Each of a palletizing robot's two slides is pushed by a ball screw, and this part joins the ball nut to the carriage. The nut has a 75 mm body and a flange with eight M10 screws on a 93 mm circle, in two groups of four at 30 degree steps. From the screw's axis it is 45 mm to the carriage's ground face and 45 mm to a fixed wall on the other side; guide blocks leave 116 mm of width. Behind the flange face the carriage offers M10 screws at 35 and 71 mm and 10 mm dowels at 53 mm, all 42 mm to either side of the axis. Thrust is 16 kN steady and 48 kN at the motor's peak, in both directions. The yearly need is 400.

The thrust acts 45 mm above the carriage, so 16 kN also tilts the bracket with 0.72 kNm, and the peak of 48 kN with 2.2 kNm. A solid block with a long foot handles both. At the peak the tilt pulls two of the foot's screws with 23 kN each, so all four are of class 12.9, tightened to 45 kN. The block is sawn from bright S355 flat and milled to 114 x 87 x 80 mm, which leaves 1 mm to the guide blocks on each side and 3 mm to the wall.

The nut's face, the 75 mm bore and the eight threads are cut in one set-up, so that the nut stands square to its bore; a tilted nut would wear the screw. The foot is faced in a second set-up, with four M10 threads 20 mm deep and two dowel holes. They sit 42 mm out, beside the bore, because only 7.5 mm of metal is left under its middle. The screws grip the carriage with about 27 kN, at a friction of 0.15. The dowels take the rest of the peak, about 11 kN each or 134 MPa in shear, and keep the bracket from creeping when the thrust reverses. Unhardened pins would tire at that stress, so both must be hardened ones to ISO 8734.

CAD program (CadQuery, mm):

```python
"""Nut bracket. z runs along the screw's axis; the nut's flange lies on z = 62, and the foot stands on the carriage at y = -45."""

from math import cos, radians, sin, tan
import cadquery as cq


def polar(centre, radius, angle):
    return centre[0] + radius * cos(radians(angle)), centre[1] + radius * sin(radians(angle))


def grid(xs, ys):
    return [(x, y) for x in xs for y in ys]


def row(count, pitch):
    return [(k - (count - 1) / 2) * pitch for k in range(count)]


def both(size):
    return -size, size


PITCH = {3: 0.5, 4: 0.7, 5: 0.8, 6: 1, 8: 1.25, 10: 1.5, 12: 1.75, 16: 2}  # ISO 261
LEAD_IN = 0.8
WALL_Y = -115
SCREW_Z = 70
CENTRE_H = -WALL_Y - SCREW_Z
NUT_D = 75
NUT_BRACKET = (-18, 62)
NUT_SCREWS = [polar((0, 0), 46.5, a + b) for a in (0, 180) for b in row(4, 30)]
BRACKET_SCREWS, BRACKET_DOWELS = grid(both(42), (-9, 27)), grid(both(42), (9,))
SUPPORT_TOP = 42


def tap(m, depth):
    """Blind threads, drilled three pitches deeper."""
    core, floor = (m - PITCH[m]) / 2, -depth - 3 * PITCH[m]
    return (
        cq.Workplane("XZ")
        .polyline([
            (0, 0), (m / 2, 0), (m / 2, -depth), (core, -depth),
            (core, floor), (0, floor - core * tan(radians(31))),
        ])
        .close()
        .revolve(360, (0, 0, 0), (0, 1, 0))
        .val()
    )


flange = cq.Workplane("XY", origin=(0, 0, NUT_BRACKET[1]))
foot = cq.Workplane("XZ", origin=(0, -CENTRE_H, 0))
thread = tap(10, 20)

bracket = (
    cq.Workplane("XY", origin=(0, 0, NUT_BRACKET[0]))
    .moveTo(0, (SUPPORT_TOP - CENTRE_H) / 2)
    .rect(2 * 57, SUPPORT_TOP + CENTRE_H)
    .moveTo(0, 0)
    .circle(NUT_D / 2)
    .extrude(NUT_BRACKET[1] - NUT_BRACKET[0])
)
# H7 bore with a lead-in
bracket = bracket.faces(">Z").edges("%CIRCLE").chamfer(LEAD_IN)

bracket = (
    bracket.copyWorkplane(flange)
    .pushPoints(NUT_SCREWS)
    .cutEach(lambda loc: thread.moved(loc), True)
)
bracket = (
    bracket.copyWorkplane(foot)
    .pushPoints(BRACKET_SCREWS)
    .cutEach(lambda loc: thread.moved(loc), True)
)
bracket = (
    bracket.copyWorkplane(foot)
    .pushPoints(BRACKET_DOWELS)
    .circle(10 / 2)
    .cutBlind(-12)
)

result = bracket
```
